- Contact on the back of a robotic mower's battery, which a charging post touches several times a day.
- Datum: the plate's middle, on the flat upright wall behind it.
- Post: a sprung tip 6 mm across that may arrive 35 mm to either side and 6 mm high or low.
- Wall: flat for 48 mm to each side and 12 mm below; two 4.8 mm holes, 30 mm left and right of the datum. The current of 10 A leaves through one of them.
- A second contact of opposite polarity is centred 42 mm away, above or below.
- Rain, fertiliser and hose water; no water may pass into the battery.
- 4,000 a year.

The tip's errors and width call for a face of at least 76 × 18 mm. I make it 94 × 22, which still leaves 20 mm between the two polarities.

It lies in the wet and is rubbed every day, so plating would wear through. Stainless 304 needs none. It conducts poorly, but that hardly matters here: over 77 mm from the far end to the used hole, a section of 22 × 1.5 mm has about 1.7 milliohms, which is 0.17 W at 10 A.

The plate has no holes. Threaded studs welded to its back go through the wall instead, so the tip has nothing to catch on. They don't keep water out by themselves: it can creep behind the plate and into the 4.8 mm holes, which are wider than the M3 studs. So each stud takes a nut with a bonded sealing washer, 8 mm across, that closes its hole from inside. Laser cutting needs no tool, and the 5 mm corners and a tumble take off anything sharp.

CAD program (build123d, mm):

```python
"""Charging plate."""

import math
from build123d import *

DRAFT = 0.75
PLATE = 1.5
PLATE_SIZE = (94, 22)


def oblong(x0, x1, y0, y1, r=0):
    return [(x0, y0, r), (x1, y0, r), (x1, y1, r), (x0, y1, r)]


def centred(size, r=0, x=0, y=0):
    return oblong(x - size[0] / 2, x + size[0] / 2, y - size[1] / 2, y + size[1] / 2, r)


def bends_of(plan, inset=0.0):
    """Each corner (x, y, radius) of a plan that is drawn in by inset: its place, its radius, the ways in and out, and the angle between them."""
    points = [Vector(*corner[:2]) for corner in plan]
    way = math.copysign(1, sum(a.cross(b).Z for a, b in zip(points, points[1:] + points[:1])))
    for before, here, after, corner in zip(points[-1:] + points, points, points[1:] + points[:1], plan):
        u, v = (here - before).normalized(), (after - here).normalized()
        angle = math.atan2(u.cross(v).Z, u.dot(v))
        r = max(corner[2] - math.copysign(1, angle) * way * inset, 0.4) if corner[2:] and corner[2] else 0
        yield here + Vector(-u.Y - v.Y, u.X + v.X) * (way * inset / (1 + u.dot(v))), r, u, v, angle


def outline(plan, inset=0.0):
    """The face inside a plan."""
    turns = []
    for here, r, u, v, angle in bends_of(plan, inset):
        reach = r * math.tan(abs(angle) / 2)
        turns.append((here - u * reach, here + (v - u).normalized() * (r / math.cos(angle / 2) - r) if r else None, here + v * reach))
    edges = []
    for (start, middle, end), following in zip(turns, turns[1:] + turns[:1]):
        edges += [Edge.make_three_point_arc(start, middle, end)] if middle is not None else []
        edges.append(Edge.make_line(end, following[0]))
    return Face(Wire(edges))


def block(plan, z0, z1, inset=0.0, draft=DRAFT, on=Plane.XY):
    """A prism on a plan that narrows by its draft from z0 to z1; a negative draft widens it."""
    if not draft:
        return Solid.extrude(on.offset(z0) * outline(plan, inset), on.z_dir * (z1 - z0))
    drawn_in = inset + abs(z1 - z0) * math.tan(math.radians(draft))
    return Solid.make_loft([(on.offset(z) * outline(plan, i)).outer_wire() for z, i in ((z0, inset), (z1, drawn_in))], ruled=True)


def pad(*sizes, **more):
    add(block(*sizes, **more))


PLATE_PLAN = centred(PLATE_SIZE, 5)

with BuildPart() as plate:
    pad(PLATE_PLAN, 0, PLATE, draft=0)

result = plate.part
```
